A drone's arm is held open by a small hook that the user frees with one finger. The hook pivots on a 3 mm pin fixed to the fuselage and catches a 3 mm pin on the arm, which lies 18 mm outward and 15 mm inboard of the pivot when shut. The arm turns about a hinge 5 mm outward and 53 mm inboard of the pivot. Both sides offer a slot 5.4 mm wide. The slot's floor on the fuselage lies 8 mm inboard of the pivot and may stop the swing at about 12 degrees. A 5 mm coil spring pushes from that floor, 12 mm behind the pivot, with 9 N when shut; a finger button belongs at the same place. The arm pulls with up to 160 N and mustn't open the hook by itself. It lives outdoors, and we need 1,200 a year.

The safety of the hook lies in one face. I set it square to the line between the two pins, so the arm's pull runs through the pivot and has no lever to turn it. The spring only has to hold the hook in place, with 9 x 12 / 25 = 4.3 N at its nose.

The part is flat, so it is laser-cut from 5 mm 6061-T6. Only the hook's face and the 3.03 mm pivot bore are finished on the mill, because their distance decides the play. Anodising protects it.

The narrowest part of the neck is 7.5 mm wide and lies 6.3 mm beside the line of pull. Bending and tension together give about 26 MPa at 160 N, far below yield.

Pressed 12 degrees, the hook moves 5.2 mm, and it needs 3.8 mm to clear the pin: 3 mm of overlap, and 0.8 mm because the pin's arc about the arm's hinge leans toward the neck. The tail then lies flat on the slot's floor. The hook's back slopes, so closing the arm pushes it aside. An M2.5 thread in the tail takes a button-head screw as the finger button.

The model, in OpenSCAD:

```openscad
// Latch lever. The hook's face is square to the line from the pivot to the catch pin, so the arm's pull can't lift it.
//
// x points outward and y inboard; the pivot lies at (-5, -33), not at the origin.

$fn = 96;
eps = 0.01;

PIN_D = 3;
CLEVIS_L = 27;
CLEVIS_FLOOR = -25;
LEVER_T = 5;
LEVER_BORE = 3.03;
LEVER_PIVOT = [-5, -33];
LEVER_SWING = 12;
CATCH = [13, -18];
BUTTON_X = -17;
LEVER_BACK = -39;

function unit(v) = v / norm(v);

// Points of an arc about c, the short way from c + u to c + v.
function arc(c, u, v) =
    let (sweep = atan2(u.x * v.y - u.y * v.x, u * v),
         start = atan2(u.y, u.x),
         n = max(2, ceil($fn * abs(sweep) / 360)))
    [for (i = [0 : n]) c + norm(u) * [cos(start + sweep * i / n), sin(start + sweep * i / n)]];

// One corner of radius r at p, between its neighbours a and b.
function rounded(a, p, b, r) =
    r == 0 ? [p] :
    let (back = unit(a - p),
         on = unit(b - p),
         half = acos(back * on) / 2,
         c = p + unit(back + on) * r / sin(half),
         reach = r / tan(half))
    arc(c, p + back * reach - c, p + on * reach - c);

function xy(p) = [p.x, p.y];

// A face through [x, y, corner radius].
module outline(points) {
    n = len(points);
    polygon([
        for (k = [0 : n - 1])
            for (q = rounded(xy(points[(k + n - 1) % n]), xy(points[k]), xy(points[(k + 1) % n]), points[k][2])) q
    ]);
}

run = CATCH - LEVER_PIVOT;
along = unit(run);
across = [-along.y, along.x];
face = norm(run) + PIN_D / 2 + 0.02;

function hook(a, b, r = 0) = concat(LEVER_PIVOT + along * a + across * b, [r]);

// Lies on the floor of the clevis when the lever is pressed.
function toe(x) =
    let (v = [x, CLEVIS_FLOOR] - LEVER_PIVOT,
         c = cos(LEVER_SWING),
         s = sin(LEVER_SWING))
    concat(LEVER_PIVOT + [v.x * c - v.y * s, v.x * s + v.y * c], [0.5]);

tail = LEVER_PIVOT.y;

module lever() {
    difference() {
        linear_extrude(height = LEVER_T, center = true)
            outline([
                [-22, tail, 1.5],
                toe(-22.5),
                toe(-26),
                [-CLEVIS_L, LEVER_BACK, 1.5],
                [6, LEVER_BACK, 3],
                [16, -28.5, 4],
                [43, -20.5, 2],
                [43, -15.5, 1],
                [24, -19.5, 3],
                hook(30, -2.5, 2),
                hook(face + 1.5, 1.5, 0.5),
                hook(face, 1.5),
                hook(face, -2.5, 1.5),
                hook(15, -2.5, 3),
                [1, CLEVIS_FLOOR, 0],
                [-3, CLEVIS_FLOOR, 0],
                [-12, tail, 2]
            ]);

        translate(LEVER_PIVOT)
            cylinder(d = LEVER_BORE, h = 2 * LEVER_T, center = true);

        translate([BUTTON_X, LEVER_BACK - eps, 0])
            rotate([-90, 0, 0])
                cylinder(d = 2.5, h = tail - LEVER_BACK + 2 * eps);
    }
}

lever();
```
